Datum: centre of the lower row of live openings, on the middle pole; z up.
- Job: covers three openings, 43 wide × 19 high at x = 0 and ±70, when a breaker is withdrawn. Opens downward by 19 mm for blades 40 × 16.
- Slides on a flat insulating screen, on shoulder studs of 7 mm at x = ±103, z = −23 and +2. The studs leave 3.3 mm under their heads and must also stop it at both ends.
- Opened by two rails at x = ±110.6 to 113.6. Each has a 45° point, 1.2 high, that arrives from the front at z = 36; once in, the rail's lower edge lies at z = 16.
- An opposite shutter comes down to z = 37 when shut. Springs at x = ±116.5 pull the two together with about 10 N, on 3 mm pins.
- Side walls at x = ±121.
- 690 V, dusty air; 3,000 a year.

The plate stands directly in front of live copper, so it is GPO-3 glass laminate: insulating, stiff and resistant to tracking. A 3 mm sheet runs freely under the studs' 3.3 mm, but sheet as pressed can be about 0.3 mm over and would jam there, so it must be sanded to 3.1 mm at most. Apart from the bevels it is one flat outline, cut from sheet without a mould.

- **Cover:** the upper edge lies at z = −8.5 when open, 0.5 mm under the blades. Shut, it is at +10.5, 1 mm above the openings.
- **Legs:** one at each end, 22.7 mm wide, reaches up to z = 16 and rests on the rail. They start at x = 94, 4 mm outside the outer blades.
- **Slots:** one 7.2 mm slot a side takes both studs. Its length of 53 mm is their 25 mm spacing, one diameter, 19 mm of travel and 2 mm to spare at the top, and its ends are the stops. At 51 mm, the open stop would come exactly where the rails hold the shutter. Under the breaker's weight the rails hang at least 0.2 mm lower, and would force the legs against the studs. With the 2 mm to spare, the rails set the open position, and the studs stop the shutter just beyond it.
- **Bevels:** 2.5 mm on the legs' front edges lead the rails' points in.
- **Width:** 240 mm leaves 1 mm to each wall.

CAD program (OpenSCAD, mm):

```openscad
// Lower shutter, drawn open and lying on its rear face: y is the brief's z + 75, and z points forward.

$fn = 96;
eps = 0.01;

PLATE = 3;  // steel plates
SIDES = [-1, 1];
PRESS_3 = 2.98;  // seat of a pressed 3 mm grooved pin, whose neck holds a spring's loop
WALL_X = 121;  // inner faces of the side walls
LOWER_Z = 75;
BAR_T = 16;
SHUTTER_T = 3;
SHUTTER_LIFT = 19;
SHUTTER_SPARE = 2;  // the slots run on so far, so that the rails set the open position and not the studs
SHUTTER_STUD_X = 103;
SHUTTER_LEG_X = 94;
SHUTTER_STUD_Z = [52, 77];
SHUTTER_PIN_X = 116.5;
SHUTTER_PIN_Z = 35;
STUD_D = 7;
SHUTTER_BEVEL = 2.5;
CARRIAGE_X = 113.7;
RAIL_Z = 111;
RAIL_H = 40;

near = SHUTTER_STUD_Z[1];
far = SHUTTER_STUD_Z[0] - SHUTTER_LIFT;
foot = RAIL_Z - RAIL_H / 2;
edge = LOWER_Z - (BAR_T / 2 + 0.5);
back = far - 9;
leg = CARRIAGE_X + PLATE;

// Right half of the outline: x, y, corner radius
half = [
    [WALL_X - 1, back, 3],
    [WALL_X - 1, edge, 1],
    [leg, edge, 1],
    [leg, foot, 0],
    [SHUTTER_LEG_X, foot, 0],
    [SHUTTER_LEG_X, edge, 2]
];

function xy(p) = [p[0], p[1]];
function unit(v) = v / norm(v);

// Points of the arc that rounds corner b, between its neighbours a and c.
function rounded(a, b, c, r) =
    r == 0 ? [b] :
    let (
        u = unit(a - b),
        v = unit(c - b),
        h = acos(u * v) / 2,
        centre = b + unit(u + v) * r / sin(h),
        start = b + u * r / tan(h) - centre,
        from = atan2(start[1], start[0]),
        sweep = -sign(cross(u, v)) * (180 - 2 * h),
        steps = ceil($fn / 4)
    )
    [for (i = [0 : steps]) centre + r * [cos(from + sweep * i / steps), sin(from + sweep * i / steps)]];

// A polygon with its corners rounded; the third number on a corner is its radius.
module outline(points) {
    n = len(points);
    polygon([
        for (i = [0 : n - 1])
            each rounded(xy(points[(i + n - 1) % n]), xy(points[i]), xy(points[(i + 1) % n]), points[i][2])
    ]);
}

module slot(a, b, width) {
    hull()
        for (p = [a, b])
            translate(p) circle(d = width);
}

difference() {
    linear_extrude(SHUTTER_T)
        difference() {
            outline(concat(half, [for (i = [len(half) - 1 : -1 : 0]) [-half[i][0], half[i][1], half[i][2]]]));
            for (s = SIDES) {
                translate([s * SHUTTER_PIN_X, SHUTTER_PIN_Z]) circle(d = PRESS_3);
                slot([s * SHUTTER_STUD_X, near + SHUTTER_SPARE - 0.1], [s * SHUTTER_STUD_X, far + 0.1], STUD_D + 0.2);
            }
        }

    // Bevel across the ends of the legs
    rotate([90, 0, 90])
        linear_extrude(2 * WALL_X, center = true)
            polygon([
                [foot + eps, SHUTTER_T - SHUTTER_BEVEL - eps],
                [foot + eps, SHUTTER_T + eps],
                [foot - SHUTTER_BEVEL - eps, SHUTTER_T + eps]
            ]);
}
```
